- Join the top of an aircraft's left fin to the end of its tailplane, round a smooth corner of 80.2 degrees.
- Datum: x along the aircraft, heights up the fin from its boom.
- Fin's top: height 358, nose at x = -1455, rudder hinge at x = -1656, 25 mm thick.
- Tailplane's end: 28 mm inboard and 33.5 mm higher, nose at x = -1465, elevator hinge at x = -1659, 25 mm thick.
- Both have 1.1 mm skins and a spar tube with a 14 mm bore, at x = -1505. The fin's spar and rudder hinge lean aft by 14.6 degrees.
- Each hinge ends here in a 4 mm steel pin, 10 mm deep.
- The tail's cable, eight thin wires, runs inside from the fin into the tailplane, at x = -1595.
- Load: 210 N spread over the tailplane's 745 mm, shared with the elbow at its other end.
- Rain and salt. 40 a year.

Two aerofoils, two spars and two hinges meet here at odd angles. One PA12 print holds them all in position; only the pin holes are reamed afterwards, to 4.05 mm.

A 13.8 mm peg enters each spar. Pegs alone would not do: with fixed ends the tailplane bends its joints by 210 × 0.745 / 12 = 13 N m, and over the peg's 258 mm³ that is 50 MPa, about the strength of printed nylon. So the body also has 8 mm laps that are glued inside the skins, whose greater depth shares the bending.

Between the pegs runs a solid web 24 mm wide. Ahead of it and behind it the elbow is hollow, with walls of about 2.5 mm, which saves weight and lets the tail's cable through.

CAD program (CadQuery, mm):

```python
"""Elbow left."""

import math
import cadquery as cq

X = cq.Vector(1, 0, 0)
Z = cq.Vector(0, 0, 1)
SIDES = (-1, 1)  # right, left
BOND = 0.15
SKIN = 1.1
NOSE_R = 10
SURFACE_CHORD = 55
SHROUD = 7
PIN_D = 4
FIN_LEAN = 9.8
FIN_TOP = 358
FIN_ROWS = ((-1255, 0, -1395, 0, 17, -1563, 0), (-1455, 0, -1540, 0, 12.5, -1656, 0))
RUDDER_SWEEP = math.atan2(FIN_ROWS[0][5] - FIN_ROWS[1][5], FIN_TOP)
TAIL_ROW = (-1465, 0, -1545, 0, 12.5, -1659, 0)
TAIL_SPAR_X = -1505
TAIL_SPAR = (16, 1)
ELBOW_R = 34


def rod(at, way, d, length):
    return cq.Workplane(obj=cq.Solid.makeCylinder(d / 2, length, at, way))


def block(xs, ys, zs):
    (x0, x1), (y0, y1), (z0, z1) = map(sorted, (xs, ys, zs))
    return cq.Workplane("XY").box(x1 - x0, y1 - y0, z1 - z0, centered=False).translate((x0, y0, z0))


def ream(body, at, along, d, depth):
    """A reamed hole, with the deeper and narrower drill that opens it."""
    pilot_d = round(20 * (d - 0.2)) / 20
    return body.cut(rod(at - along, along, d, depth + 1)).cut(rod(at, along, pilot_d, depth + 1))


def mix(a, b, f):
    return tuple(p + (q - p) * f for p, q in zip(a, b))


def contour(row, side, tail):
    """One side of an aerofoil from its nose aft: to the trailing edge with tail, else to the shroud ahead of the hinge."""
    nose_x, nose_z, crown_x, crown_z, half, hinge_x, hinge_z = row
    crown, hinge = crown_z + side * half, hinge_z + side * NOSE_R
    points = []
    for i in range(10):
        t = math.radians(10 * i)
        points.append(cq.Vector(
            crown_x + (nose_x - crown_x) * math.cos(t),
            nose_z + (crown_z - nose_z) * math.sin(t) ** 2 + side * half * math.sin(t),
        ))
    end = 1 if tail else 1 - SHROUD / (crown_x - hinge_x)
    for i in range(1, 9):
        w = end * i / 8
        points.append(cq.Vector(crown_x + (hinge_x - crown_x) * w, crown + (hinge - crown) * w ** 1.8))
    if tail:
        edge = (hinge_x - SURFACE_CHORD, hinge_z + side * 1.3)
        points += [cq.Vector(*mix((hinge_x, hinge), edge, i / 3)) for i in (1, 2, 3)]
    return points


def inset(points, side, depth):
    """The contour moved inward."""
    moved = [points[0] - X * depth]
    for i in range(1, len(points)):
        along = (points[min(i + 1, len(points) - 1)] - points[i - 1]).normalized()
        moved.append(points[i] + cq.Vector(-along.y, along.x) * (side * depth))
    return moved


def loop(points):
    """A closed wire of a curve through the points, with a straight line between its ends."""
    curve = cq.Edge.makeSpline(points, parameters=list(range(len(points))))
    return cq.Wire.assembleEdges([curve, cq.Edge.makeLine(points[-1], points[0])])


def outline(row, depth=0, tail=False):
    """A whole aerofoil, from its lower rear end round the nose to its upper rear end."""
    lower, upper = (inset(contour(row, side, tail), side, depth) for side in SIDES)
    return lower[:0:-1] + upper


def lift(plane, points):
    return [plane.toWorldCoords(p) for p in points]


def offset(plane, distance):
    return cq.Plane(plane.origin + plane.zDir * distance, plane.xDir, plane.zDir)


def foil_body(stations, depth=0, tail=False):
    wires = [loop(lift(plane, outline(row, depth, tail))) for plane, row in stations]
    return cq.Workplane(obj=cq.Solid.makeLoft(wires, len(stations) == 2))


def fin_row(h):
    return mix(*FIN_ROWS, h / FIN_TOP)


def fin_stations(*heights):
    return [(cq.Plane(Z * h, X, Z), fin_row(h)) for h in heights]


RUDDER_WAY = cq.Vector(-math.sin(RUDDER_SWEEP), 0, math.cos(RUDDER_SWEEP))


def elbow_stations():
    """From the left fin's top round to the tailplane's end, in the fin's frame."""
    stations = []
    for i in range(6):
        turn = math.radians((90 - FIN_LEAN) * i / 5)
        origin = cq.Vector(0, ELBOW_R * (math.cos(turn) - 1), FIN_TOP + ELBOW_R * math.sin(turn))
        normal = cq.Vector(0, -math.sin(turn), math.cos(turn))
        stations.append((cq.Plane(origin, X, normal), mix(FIN_ROWS[1], TAIL_ROW, math.sin(math.pi * i / 10))))
    return stations


def fin_spar_at(h):
    return cq.Vector(TAIL_SPAR_X, 0, FIN_TOP) + RUDDER_WAY * ((h - FIN_TOP) / RUDDER_WAY.z)


ELBOW_PLUG, PEG = 8, 22


def make_elbow_left():
    stations = elbow_stations()
    (foot, _), (end, _) = stations[0], stations[-1]
    cells = [block(xs, (-80, 40), (300, 420)) for xs in ((-1638, TAIL_SPAR_X - 11), (TAIL_SPAR_X + 13, -1474))]
    laps = [fin_stations(FIN_TOP - ELBOW_PLUG, FIN_TOP), [(end, TAIL_ROW), (offset(end, ELBOW_PLUG), TAIL_ROW)]]

    elbow = foil_body(stations, 0, True)
    for lap in laps:
        bore = [(offset(plane, k), row) for (plane, row), k in zip(lap, (-1, 1))]
        plug = foil_body(lap, SKIN + BOND).intersect(cells[0]).cut(foil_body(bore, SKIN + BOND + 1.1))
        elbow = elbow.union(plug)

    room = foil_body(
        [(offset(foot, -0.5), stations[0][1]), *stations[1:-1], (offset(end, 0.5), TAIL_ROW)],
        SKIN + BOND + 1.3,
    )
    for cell in cells:
        elbow = elbow.cut(room.intersect(cell.translate((1, 0, 0))))

    peg_d = TAIL_SPAR[0] - 2 * TAIL_SPAR[1] - 0.2
    elbow = elbow.union(rod(fin_spar_at(FIN_TOP + 3), -RUDDER_WAY, peg_d, PEG + 6))
    elbow = elbow.union(rod(end.origin + X * TAIL_SPAR_X - end.zDir, end.zDir, peg_d, PEG))

    elbow = ream(elbow, cq.Vector(FIN_ROWS[1][5], 0, FIN_TOP), RUDDER_WAY, PIN_D + 0.05, 10)
    elbow = ream(elbow, end.origin + X * TAIL_ROW[5], -end.zDir, PIN_D + 0.05, 10)
    return elbow


result = make_elbow_left()
```
